Two cables for a wafer robot's wrist leave the upper arm through its underside, and enter the elbow's hollow shaft from below. A cover shall guide them there and close the elbow's bearing bore. Datum: shoulder axis, x along the arm, z = 0 on the arm's flat underside.

- Cable hole: 12 across, at x 165.
- Elbow: axis at x 200. The bearing bore opens downward, 37 across. The shaft's own bore is 14.
- Cables: two, 3 mm each. They stand still against the arm here, and must not be pinched.
- The arm's underside is 90 wide at the elbow and ends at x 245.
- With the lift down, the arm swings over the robot's column, whose corners reach 155 from the shoulder axis, 15 below the arm.
- The air around is ISO class 1, and the bearing's dust must stay in.
- One per robot, 40 a year.

The cover is a shallow trough turned upside down against the arm. Milling from 6061-T6 plate gives it closed sides and a flat sealing face in one piece; it is then anodised.

Its height is the tight size. The inner end starts 148 from the shoulder, so it passes over the column's corners. At 13 high it clears them by 2. The channel takes 11 of that and leaves a floor of 2, so the cables have depth to turn down and up again. It is 14 wide for two cables that need 6 side by side.

In plan it widens from 34 at the cable hole to 54 at the elbow, where it laps the 37 bore by 8.5 all round.

Two M3 screws at x 174, y ±13 hold it. There they miss both the cable hole and the bearing bore. Their heads are sunk, so nothing hangs lower than the cover itself.

The part in FreeCAD (millimetres):

```python
"""Elbow cover. Closes the elbow's bore, and leads the wrist's cable into the hollow shaft."""

import FreeCAD as App
import Part
from FreeCAD import Vector
import math

Z = Vector(0, 0, 1)
CLEARANCE_D = {2.5: 2.9, 3: 3.4, 4: 4.5, 5: 5.5, 6: 6.6, 8: 9}
HEAD_D = {2.5: 4.5, 3: 5.5, 4: 7, 5: 8.5, 6: 10, 8: 13}

LINK = 200
ARM_WAY_X = (30, 165)
ELBOW_COVER_T = 13
ELBOW_COVER_FLOOR = 2
ELBOW_COVER_SCREW_D = 3
ELBOW_COVER_SCREW_GRIP = 5
ELBOW_COVER_SCREWS = [Vector(174, y, -5) for y in (-13, 13)]


def hull(near_r, far_r, length):
    """A face round two circles, at x = 0 and x = length."""
    s = (near_r - far_r) / length
    c = math.sqrt(1 - s * s)
    near_top = Vector(near_r * s, near_r * c, 0)
    near_bottom = Vector(near_r * s, -near_r * c, 0)
    far_bottom = Vector(length + far_r * s, -far_r * c, 0)
    far_top = Vector(length + far_r * s, far_r * c, 0)
    near = Part.Arc(near_top, Vector(-near_r, 0, 0), near_bottom)
    far = Part.Arc(far_bottom, Vector(length + far_r, 0, 0), far_top)
    return Part.Face(Part.Wire([
        near.toShape(),
        Part.makeLine(near_bottom, far_bottom),
        far.toShape(),
        Part.makeLine(far_top, near_top),
    ]))


start, length = Vector(ARM_WAY_X[1], 0, 0), LINK - ARM_WAY_X[1]
cover = hull(17, 27, length).translated(start).extrude(Z * -ELBOW_COVER_T)
cuts = [hull(7, 7, length).translated(start).extrude(Z * (ELBOW_COVER_FLOOR - ELBOW_COVER_T))]

# Clearance holes through what the screws clamp, counterbored for their heads
for p in ELBOW_COVER_SCREWS:
    cuts.append(Part.makeCylinder(CLEARANCE_D[ELBOW_COVER_SCREW_D] / 2, ELBOW_COVER_SCREW_GRIP, p, Z))
    cuts.append(Part.makeCylinder((HEAD_D[ELBOW_COVER_SCREW_D] + 1) / 2, ELBOW_COVER_T, p, -Z))

for tool in cuts:
    cover = cover.cut(tool)

result = cover.removeSplitter()
Part.show(result)
```
